A spraying drone's body has two flat horizontal plates with 50 mm between them, cut through by a large tank window, and a cross member is needed behind that window to keep the plates from twisting when one diagonal pair of rotors pulls harder than the other, by up to 156 N m over the whole frame. Measured from the aircraft's centre, the window ends at y = 84 mm, 16.5 mm passages for a screw key stand at x = ±134, y = 114, and power leads run fore and aft from x = ±147 outward; all must stay clear. It lives in pesticide mist, and 100 are needed a year.

Twist calls for a closed section. A box of 20 by 50 mm with 2 mm walls has a torsion constant of about 45,000 mm⁴; a channel of the same outline has about 230. The 50 mm side fills the gap, so both plates lie directly on it.

Centred at y = 94, the 20 mm width runs from the window's edge to y = 104 and passes the key holes by just under 2 mm. At 286 mm long it ends 4 mm short of the leads.

I saw it from 6061-T6 box tube and drill it, with no tooling, then have it anodised against the mist. Six 4.1 mm holes through top and bottom walls, at x = ±40, ±100 and ±135, take 4 mm blind rivets. Blind ones are needed because nobody can reach inside the tube. The outer pairs sit close to the ends, where the plates would otherwise slide over the member as the frame twists.

CAD program (build123d, mm):

```python
"""Rear bearer. The origin is the tube's middle, which sits at y = 94 from the aircraft's centre; x runs across the aircraft, z up."""

from functools import cache
from build123d import *

FRAME_GAP = 50
RAIL_T = 2
BEARER_W, BEARERS = 20, {"Front bearer": (-130, 120, (40, 85, 110)), "Rear bearer": (94, 143, (40, 100, 135))}
RIVET_HOLE = 4.1
CUT = Mode.SUBTRACT


def both_sides(points):
    return [(side * p[0], *p[1:]) for side in (1, -1) for p in points]


def holes(points, d, z0, z1, mode=CUT):
    add([Solid.make_cylinder(d / 2, abs(z1 - z0), Plane((x, y, min(z0, z1)))) for x, y in points], mode=mode)


def bearer(name):
    _, half, places = BEARERS[name]
    with BuildPart() as tube:
        with BuildSketch(Plane.YZ):
            Rectangle(BEARER_W, FRAME_GAP)
            Rectangle(BEARER_W - 2 * RAIL_T, FRAME_GAP - 2 * RAIL_T, mode=CUT)
        extrude(amount=half, both=True)
        holes(both_sides([(x, 0) for x in places]), RIVET_HOLE, -FRAME_GAP / 2, FRAME_GAP / 2)
    return tube.part


@cache
def make_rear_bearer():
    return bearer("Rear bearer")


result = make_rear_bearer()
```
